Turret presses need 300 a year of this fixed lower cutter for a 31.75 mm square punch, which enters it by 2 to 3 mm through 2.5 mm mild steel or 2.2 mm stainless, pressing down with up to 144 kN and pushing each wall outward with 11 kN. Measured from the holder's ledge and the punch axis, the sheet slides at 30.2 mm (+0/-0.04), the pocket takes 88.9 mm across (+0/-0.02), and one fixed 6.35 mm key in its wall must set the hole either square or turned by 45°; the ledge surrounds a hole for slugs up to 50.8 mm across, with burrs at its rim. Oily slugs must not rise with the punch or pack on their way down, and the cutting face must allow at least 1 mm of regrinding, made up with shims.

Wear and regrinding call for one solid piece of D2 tool steel, turned soft, hardened, ground, then wire-cut in one holding so that hole and keyways agree.

The opening is 32.19 mm, giving 0.44 mm of total clearance: 18% of the mild sheet and 20% of the stainless. In the middle of each wall, a 6 mm wide ramp closes by 0.05 mm over 5 mm of depth and wedges the slug away from the R0.3 corners. After 1.5 mm of regrinding the throat is still 3.5 mm down, below the punch's reach. The relief then widens at 2.2° a side to free the slug.

Two keyways, 6.39 mm wide and 45° apart, give both hole angles. A 57 mm recess underneath clears the burrs and leaves about 2,900 mm² of seat, so 144 kN bears at 50 MPa. A lead-in chamfer starts the die in its pocket, and a rounded shoulder lifts the passing sheet.

The part in CadQuery (millimetres):

```python
"""Die."""

from math import sqrt
import cadquery as cq

DIE_D = 88.9
STATION_H = 30.2  # a new die stands no higher
HEIGHT_TOL = 0.02  # each way
FACE_D = 80.0
SHOULDER_H = 4.5  # the moving sheet rides up this rounded slope
SHOULDER_R = 20.0
LEAD_W = 2.5  # chamfer that starts the die in its holder
LEAD_H = 3.0
RECESS_D = 57.0  # leaves a ring to seat on
RECESS_RIM = 0.5
RECESS_DEPTH = 0.5
KEY_ANGLES = (0, 45)
KEY = 6.35  # the holder's key
KEY_PLAY = 0.04
KEY_DEPTH = 7.0
KEY_ROOT_R = 0.5
KEY_BREAK = 0.3
PUNCH = 31.75
CLEARANCE = 0.43  # the least, both sides together
OPENING_TOL = 0.01  # each way
CORNER_R = 0.3  # the same all down the land
OUTLET = 34.0
OUTLET_R = 2.0
WALL_ANGLES = (0, 90, 180, 270)
RAMP_W = 6.0  # narrow, so that the wedged slug does not strain the corners
RAMP_FLANK = 0.5  # eases each side into the land
THROAT_DEPTH = 5.0  # outlasts the sharpening limit of 1.5
SLUG_GRIP = 0.05  # a side
DIE_R = DIE_D / 2
DIE_H = STATION_H - HEIGHT_TOL
KEY_W = KEY + KEY_PLAY
KEY_MOUTH = sqrt(DIE_R**2 - (KEY_W / 2) ** 2)
OPENING = PUNCH + CLEARANCE + OPENING_TOL
THROAT = OPENING - 2 * SLUG_GRIP
THROAT_Z = DIE_H - THROAT_DEPTH
LAND_Z = THROAT_Z * (OUTLET - OPENING) / (OUTLET - THROAT)  # the relief's slope runs on up to the throat
LAND_H = DIE_H - LAND_Z

# Body: recess, seat ring, lead-in, cylinder, shoulder and top face
die = (
    cq.Workplane("XZ")
    .moveTo(FACE_D / 2, DIE_H)
    .radiusArc((DIE_R, DIE_H - SHOULDER_H), SHOULDER_R)
    .lineTo(DIE_R, LEAD_H)
    .lineTo(DIE_R - LEAD_W, 0)
    .lineTo(RECESS_D / 2, 0)
    .lineTo(RECESS_D / 2 - RECESS_RIM, RECESS_DEPTH)
    .lineTo(0, RECESS_DEPTH)
    .lineTo(0, DIE_H)
    .close()
    .revolve(360, (0, 0), (0, 1))
)

# Land, straight down from the cutting edges
opening = cq.Sketch().rect(OPENING, OPENING).vertices().fillet(CORNER_R).reset()
land = cq.Workplane("XY", origin=(0, 0, LAND_Z)).placeSketch(opening).extrude(LAND_H)
die = die.cut(land)

# Relief, whose corners grow rounder toward the outlet
outlet = cq.Sketch().rect(OUTLET, OUTLET).vertices().fillet(OUTLET_R).reset()
relief = (
    cq.Workplane("XY")
    .placeSketch(opening.moved(cq.Location(cq.Vector(0, 0, LAND_Z))), outlet)
    .loft(ruled=True)
)
die = die.cut(relief)

# Ramps, one on each wall, whose crests form the throat
ramp = cq.Workplane("XY", origin=(0, -OPENING / 2, LAND_Z)).wedge(
    RAMP_W, SLUG_GRIP, LAND_H,
    RAMP_FLANK, THROAT_Z - LAND_Z, RAMP_W - RAMP_FLANK, THROAT_Z - LAND_Z,
    centered=(True, False, False),
)
for angle in WALL_ANGLES:
    die = die.union(ramp.rotate((0, 0, 0), (0, 0, 1), angle))

# Keyways, with rounded roots and chamfered mouths
mouth = cq.Workplane("XY").moveTo(KEY_MOUTH, 0).polygon(4, KEY_W + 2 * KEY_BREAK).extrude(DIE_H)
keyway = (
    cq.Workplane("XY")
    .moveTo(DIE_R, 0)
    .rect(2 * KEY_DEPTH, KEY_W)
    .extrude(DIE_H)
    .edges("|Z")
    .fillet(KEY_ROOT_R)
    .union(mouth)
)
for angle in KEY_ANGLES:
    die = die.cut(keyway.rotate((0, 0, 0), (0, 0, 1), angle))

result = die
```
